A crane's rope ends in an eye 15 mm wide, which hangs on a 20 mm pin inside a round hook weight. The pin crosses a 60 mm bore through its middle, and the rope leaves upward through a 22 mm hole on the same centre line. The pressed ferrule that shuts the eye, 14 mm across, stands in that hole. The eye must stay in the middle of the pin, or the ferrule rubs on the hole. The pin carries the load; only a slight side push reaches whatever centres the eye. It is wet outdoors, and the pin is drawn by hand to change the rope. Two places in each crane, 120 parts a year.

A loose ring on each side of the eye keeps it centred, and falls free when the pin is drawn. It is turned from S355 tube and zinc plated against rust.

The length comes from the round bore. On the pin's axis there are (60 - 15) / 2 = 22.5 mm beside the eye, but a ring 32 mm across meets the curved wall earlier, at about 17.9 mm. With 0.5 mm chamfers on its edges, an 18 mm ring would just fit by its nominal sizes, with about 0.2 mm to spare. That is too little: paint in the bore takes about 0.1 mm, and a turned length is usually held to 0.2 mm either way, so such a ring could jam. The ring is therefore 17 mm long, which leaves about 1.2 mm. The eye still can't wander enough for the ferrule, which has (22 - 14) / 2 = 4 mm on each side, to touch its 22 mm hole.

The bore is 20.4 mm, so that the ring slips over the 20 mm pin even when both are dirty. The 5.8 mm wall is far more than the side push needs, and gives the eye a broad face to rest against.

The model, in build123d:

```python
"""Thimble spacer. Two keep the rope's thimble in the middle of the hook weight"""

import math
from build123d import *

CLEAR = {3: 3.4, 5: 5.5, 6: 6.6, 8: 9, 10: 11, 12: 13.5, 16: 17.5, 20: 22}
PIN_PLAY = 0.05
LEVEL_PIN = 60
TUBE_D = 90
TUBE_HALF = 99
BOSS_L = 48
BOOM_PIN = 50
PIVOT_D = 80
PIVOT_BOSS = 30
SECTIONS = {  # width, depth, wall, bend radius, rear end, mouth
    "base": (150, 206, 5, 10, 70, 2710), "mid": (119, 175, 5, 8, 240, 2835), "tip": (88, 144, 5, 8, 330, 2860)}
FOOT_T = 12
FOOT_Y = SECTIONS["base"][0] / 2 + FOOT_T
TRUNNION_D = 32
TRUNNION_L = 11
SHEAVE_PIN = 25
SHEAVE_WEB = 3
BEARING_W = 17
SHEAVE_SIDE = SHEAVE_WEB + BEARING_W
NOSE_Y = 46
HOOK_PIN = 20


def outline(points):
    """A flat face through (u, v) corners; a third number rounds the corner."""
    corners = []
    for k, p in enumerate(points):
        here, r = Vector(*p[:2]), p[2] if len(p) > 2 else 0
        a, b = ((Vector(*q[:2]) - here).normalized() for q in (points[k - 1], points[(k + 1) % len(points)]))
        half = math.radians(a.get_angle(b)) / 2
        run = r / math.tan(half)
        corners.append((here + a * run, here + (a + b).normalized() * (r / math.sin(half) - r), here + b * run) if r else (here,))
    edges = [Edge.make_three_point_arc(*c) for c in corners if len(c) == 3]
    edges += [Edge.make_line(c[-1], d[0]) for c, d in zip(corners, corners[1:] + corners[:1]) if (c[-1] - d[0]).length > 1e-6]
    return Face(Wire(edges))


def turned(profile, mode=Mode.ADD):
    """A profile of (radius, z) corners, revolved about z."""
    with BuildSketch(Plane.XZ) as sketch:
        add(outline(profile))
    revolve(sketch.sketch, Axis.Z, mode=mode)


def sleeve(outer, inner, z0, z1, lead=1):
    """The profile of a tube with a lead-in at each edge."""
    a, b = inner / 2, outer / 2
    return [(a + lead, z0), (b - lead, z0), (b, z0 + lead), (b, z1 - lead), (b - lead, z1), (a + lead, z1), (a, z1 - lead), (a, z0 + lead)]


RINGS = {  # outside, bore, ends, lead-in
    "Levelling boss": (TUBE_D, LEVEL_PIN, 0, BOSS_L, 1), "Levelling tube": (TUBE_D, LEVEL_PIN + 5, -TUBE_HALF, TUBE_HALF, 1),
    "Pivot boss": (PIVOT_D, BOOM_PIN, 0, PIVOT_BOSS, 1), "Pivot tube": (PIVOT_D, BOOM_PIN + 5, -FOOT_Y, FOOT_Y, 1),
    "Trunnion": (TRUNNION_D - PIN_PLAY, CLEAR[10], -TRUNNION_L, 0, 0.5), "Sheave spacer": (32, SHEAVE_PIN + 0.2, 0, NOSE_Y - SHEAVE_SIDE - 0.3, 0.5),
    "Thimble spacer": (32, HOOK_PIN + 0.4, 0, 17, 0.5)}
profile = sleeve(*RINGS["Thimble spacer"])

with BuildPart() as part:
    turned(profile)

result = part.part
```
